- Job: extra lift behind the hull of a small paddy robot, and a deck for its control post.
- Datum: the hull's flat stern face and its keel line. The part is bonded to that face, which is 276 wide, with bilges of R10.
- The post has a foot of 58 × 56. It stands on the centre line from 0.5 to 58.5 behind the face. Its foot must lie 63 above the keel, because a tube from the post enters the hull at a fixed height.
- A hand pushes the post forward with up to 15 N, 57 above its foot.
- At a draft of 37 mm it must lift at least 0.6 kg.
- It may reach 150 behind the face. It should slide over mud and stems when the robot backs or turns.
- Always wet, in full sun; 50 a year.

Lift, low mass and a flat bonded deck point to closed-cell polystyrene foam, routed without a mould.

Bare, this foam does not stand full sun: its surface turns brittle and crumbles to dust. So all its outer faces but the glued ones get about 0.3 mm of white-pigmented epoxy without solvent, which would dissolve the foam. The front face and the deck under the post's foot are masked and stay bare for the glue, so the coat doesn't raise the post. The pigment keeps the light from the foam. The epoxy itself chalks slowly in the sun, so the coat must be renewed before foam shows through. On about 0.07 m² it weighs some 30 g.

The block is 98 long, the full 276 wide and 63 high, so the post stands with about 40 mm of deck behind it. The bottom rises 35 mm over the last 35 mm, and the rear corners are rounded to R34, so mud and stems slide past. Up to a draft of 37 mm it displaces 98 × 276 × 37 less the rake, about 0.8 litres, so it lifts 0.8 kg, of which the coat takes 0.03 kg.

Two air cells save foam. They are cut from the front face, which the hull closes when the part is bonded on. A 10 mm rib between them supports the deck under the post. The cells run 62 deep near the bottom and 76 deep higher up. These two steps follow the rake and leave at least 9 mm of foam there. The deck above them is 12 mm thick.

The part in FreeCAD (millimetres):

```python
"""Stern platform, of polystyrene foam. All outer faces but the glued ones get 0.3 of white epoxy without solvent, which isn't drawn."""

import math

import FreeCAD as App
import Part
from FreeCAD import Vector

BEAM = 276
PLATFORM_L, PLATFORM_R, PLATFORM_H, PLATFORM_RAKE = 98, 34, 63, 35
DECK_EDGE_R, BILGE_R = 8, 10
SEAM_H = 142
WALL = 12
ROOM_R = 12
PLATFORM_CELL = [(62, 12, 51), (76, 26, 51)]
CELL_RIB = 10
ROOM_W = BEAM - 2 * WALL


def rounded_box(length, width, height, corner, axis, radius):
    """Box from its low corner, with the four edges along the axis rounded."""
    box = Part.makeBox(length, width, height, corner)
    edges = [e for e in box.Edges if abs(e.tangentAt(e.FirstParameter).dot(axis)) > 0.9]
    return box.makeFillet(radius, edges)


def midship_section(length):
    return rounded_box(length, BEAM, 2 * SEAM_H, Vector(0, -BEAM / 2, 0), Vector(1, 0, 0), BILGE_R)


def air_cells(depth, bottom, top):
    """Two pockets with a rib between them, which the hull's end wall closes."""
    width = (ROOM_W - CELL_RIB) / 2
    return Part.makeCompound([
        rounded_box(depth, width, top - bottom, Vector(0, y, bottom), Vector(1, 0, 0), ROOM_R)
        for y in (-ROOM_W / 2, CELL_RIB / 2)
    ])


def make_float(length, corner, height, rake, cell):
    y = -BEAM / 2
    side = Part.makePolygon([
        Vector(length - DECK_EDGE_R, y, height),
        Vector(0, y, height),
        Vector(0, y, 0),
        Vector(length - rake, y, 0),
        Vector(length, y, rake),
        Vector(length, y, height - DECK_EDGE_R),
    ])
    inset = DECK_EDGE_R * (1 - math.sqrt(0.5))
    deck_edge = Part.Arc(
        Vector(length, y, height - DECK_EDGE_R),
        Vector(length - inset, y, height - inset),
        Vector(length - DECK_EDGE_R, y, height),
    ).toShape()
    block = Part.Face(Part.Wire(side.Edges + [deck_edge])).extrude(Vector(0, BEAM, 0))

    outline = rounded_box(2 * length, BEAM, height, Vector(-length, y, 0), Vector(0, 0, 1), corner)
    block = block.common(outline).common(midship_section(length))
    for depth, bottom, top in cell:
        block = block.cut(air_cells(depth, bottom, top))
    return block.removeSplitter()


PLATFORM = (PLATFORM_L, PLATFORM_R, PLATFORM_H, PLATFORM_RAKE, PLATFORM_CELL)

result = make_float(*PLATFORM)
Part.show(result)
```
